This part shuts one end of an underwater robot's clear pressure tube and carries a drive housing outside. Four a year.

Datum: tube axis and the housing's seating plane; z outward, y up.
- Tube: 110 mm outside; sealing bore 101, from 2 to 17 mm inside its end.
- Two 4 mm tie rods at x ±61 clamp both ends to the tube.
- Housing: O-ring line 90 × 18 on the datum plane; M3 screws from inside at (±39, ±4.5); 3 mm pins at (±32, 0); central cable opening 40 × 13.
- Flooded dome, inside radius 51.5: radial M3 screws top and bottom at z 6, in line with notches 16.6 wide and 2.3 high.
- M8x1 fitting, thread 9 long, with 1.5 mm O-ring at (0, 26).
- M4 stud at (0, -21).
- Inside, a tray 90.4 across, with M3 screws at (±14, -21).
- 10 m of sea water; must come off for service.

Ten metres is 0.1 MPa, and the ring must seal yet come apart. I turn and mill it from 6061 and anodise it against sea water.

The spigot is 100.8 mm, 0.2 under the bore. Two grooves with a 96.2 mm root squeeze 3 mm cord to 2.4, or 20 %. A 91 mm bore lets the tray in and leaves a 4 mm web. As a clamped plate that sees 0.75 × 0.1 × 45.5²/4² = 10 MPa, so there is strength to spare round the cable opening.

Four millimetres is too thin for the port and blind threads, so pads rise 9 mm from the outer face. The stud's and tray screws' holes end inside the metal and open no leak path. Housing screws and pins lie within the housing's seal line.

Lugs carry the tie rods. Two keys, 16 mm wide and 2 high, clock the dome. A 1.5 mm notch below each lug takes a lever, because two O-rings hold the ring firmly.

CAD program (build123d, mm):

```python
"""End ring."""

import math
from build123d import *

HULL_D = 110
HULL_R = HULL_D / 2
LAND_D = 101
FLANGE, SPIGOT = 7, 16
WEB, SPIGOT_BORE = 4, 91  # bulkhead
SPIGOT_D = LAND_D - 0.2
HULL_GROOVE_W = 3.5
HULL_GROOVE_DEEP = 2.4
HULL_SEALS = (-11.5, -18)
ROD_X = 61
LUG_R = 5.5
LUG_BLEND = 7
PAD_HIGH, TAB_FROM = 9, 44  # dome tabs and screw pads on the ring
TAB_WIDE, KEY_HIGH = 16, 2  # each tab's foot runs out to the skin, and clocks the dome
PORT_AT, PORT_BOSS, PORT_THREAD, PORT_GLAND, PORT_GLAND_DEEP = (0, 26), 16, 8, 12, 1.2  # M8x1 port
TRIM_AT = (0, -21)
TRIM_TAP = 8.7
STUD_D = 4
TRAY_PITCH, TRAY_PAD, TRAY_TAP = 28, 9, 7
TRAY_SCREWS = [(side * TRAY_PITCH / 2, TRIM_AT[1]) for side in (-1, 1)]
PRY_D, PRY_WIDE, PRY_DEEP, PRY_BELOW = 16, 1.5, 3.5, 22  # a notch under each lug, to lever the ring out of the tube
WAY_LONG = 40
WAY_HIGH = 13
M3_CLEAR = 3.4
M4_CLEAR = 4.5
HOUSING_SCREWS = [(x, y) for x in (-39, 39) for y in (-4.5, 4.5)]
DOWELS = [(-32, 0), (32, 0)]
DOWEL_D = 3
DOME_GAP = 0.3
DOME_WALL = 3.5
DOME_SCREW_AT = 6
TAB_R = HULL_R - DOME_WALL - DOME_GAP
UP = (Align.CENTER, Align.CENTER, Align.MIN)


def half_section(profile):
    """The face inside a profile of (diameter, z) points, to revolve about z."""
    return Face(Wire.make_polygon([(d / 2, 0, z) for d, z in profile]))


def gland(d, root, middle, wide):
    """Profile points of a groove in the diameter d, with z rising."""
    return [(d, middle - wide / 2), (root, middle - wide / 2), (root, middle + wide / 2), (d, middle + wide / 2)]


SPIGOT_END = -FLANGE - SPIGOT
HULL_GROOVE_D = LAND_D - 2 * HULL_GROOVE_DEEP
PRY_CENTRES = [tuple(Vector(side * (HULL_R - PRY_DEEP + PRY_D / 2), 0).rotate(Axis.Z, -side * PRY_BELOW))[:2] for side in (1, -1)]


def flange_outline():
    with BuildSketch(mode=Mode.PRIVATE) as outline:
        Circle(HULL_R)
        SlotCenterToCenter(2 * ROD_X, 2 * LUG_R)
        fillet([v for v in outline.vertices() if abs(math.hypot(v.X, v.Y) - HULL_R) < 0.01], LUG_BLEND)
    return outline.sketch


def ring_pads():
    with BuildSketch(mode=Mode.PRIVATE) as pads:
        Rectangle(TAB_WIDE, HULL_D)
        Circle(TAB_R, mode=Mode.INTERSECT)
        Rectangle(HULL_D, 2 * TAB_FROM, mode=Mode.SUBTRACT)
        fillet(pads.vertices(), 2)
        with Locations(PORT_AT):
            Circle(PORT_BOSS / 2)
        with Locations(TRIM_AT):
            SlotCenterToCenter(TRAY_PITCH, TRAY_PAD)
    return pads.sketch


def ring_keys():
    with BuildSketch(mode=Mode.PRIVATE) as keys:
        Rectangle(TAB_WIDE, HULL_D + 6)
        Rectangle(HULL_D, 2 * TAB_FROM, mode=Mode.SUBTRACT)
        fillet(keys.vertices(), 2)
        Circle(HULL_R, mode=Mode.INTERSECT)
    return keys.sketch


grooves = [p for z in sorted(HULL_SEALS) for p in gland(SPIGOT_D, HULL_GROOVE_D, z, HULL_GROOVE_W)]
with BuildPart() as ring:
    extrude(flange_outline(), FLANGE, dir=(0, 0, -1))
    revolve(half_section([(0, SPIGOT_END), (SPIGOT_D - 1.2, SPIGOT_END), (SPIGOT_D, SPIGOT_END + 1.5), *grooves, (SPIGOT_D, -FLANGE), (0, -FLANGE)]), Axis.Z)
    revolve(half_section([(0, SPIGOT_END), (SPIGOT_BORE + 2, SPIGOT_END), (SPIGOT_BORE, SPIGOT_END + 1), (SPIGOT_BORE, -WEB), (0, -WEB)]), Axis.Z, mode=Mode.SUBTRACT)
    extrude(ring_pads(), PAD_HIGH, dir=(0, 0, 1))
    extrude(ring_keys(), KEY_HIGH, dir=(0, 0, 1))
    with BuildSketch(Plane.XY.offset(PAD_HIGH)):
        SlotOverall(WAY_LONG, WAY_HIGH)
        for places, d in ((HOUSING_SCREWS, M3_CLEAR), (DOWELS, DOWEL_D), ([(-ROD_X, 0), (ROD_X, 0)], M4_CLEAR), ([PORT_AT], PORT_THREAD)):
            with Locations(places):
                Circle(d / 2)
    extrude(amount=-PAD_HIGH - FLANGE, mode=Mode.SUBTRACT)
    with Locations((*PORT_AT, PAD_HIGH)):
        Hole(PORT_GLAND / 2, PORT_GLAND_DEEP)
    with Locations((*TRIM_AT, PAD_HIGH)):
        Hole(STUD_D / 2, TRIM_TAP + 1.3)
    with Locations([(x, y, -FLANGE) for x, y in PRY_CENTRES]):
        Cylinder(PRY_D / 2, PRY_WIDE, align=UP, mode=Mode.SUBTRACT)
    with BuildSketch(Plane.XY.offset(-WEB)):
        with Locations(TRAY_SCREWS):
            Circle(1.5)
    extrude(amount=TRAY_TAP + 1.5, mode=Mode.SUBTRACT)
    for side in (1, -1):
        with BuildSketch(Plane((0, side * HULL_R, DOME_SCREW_AT), z_dir=(0, -side, 0))):
            Circle(1.5)
        extrude(amount=HULL_R - TAB_FROM, mode=Mode.SUBTRACT)

result = ring.part
```
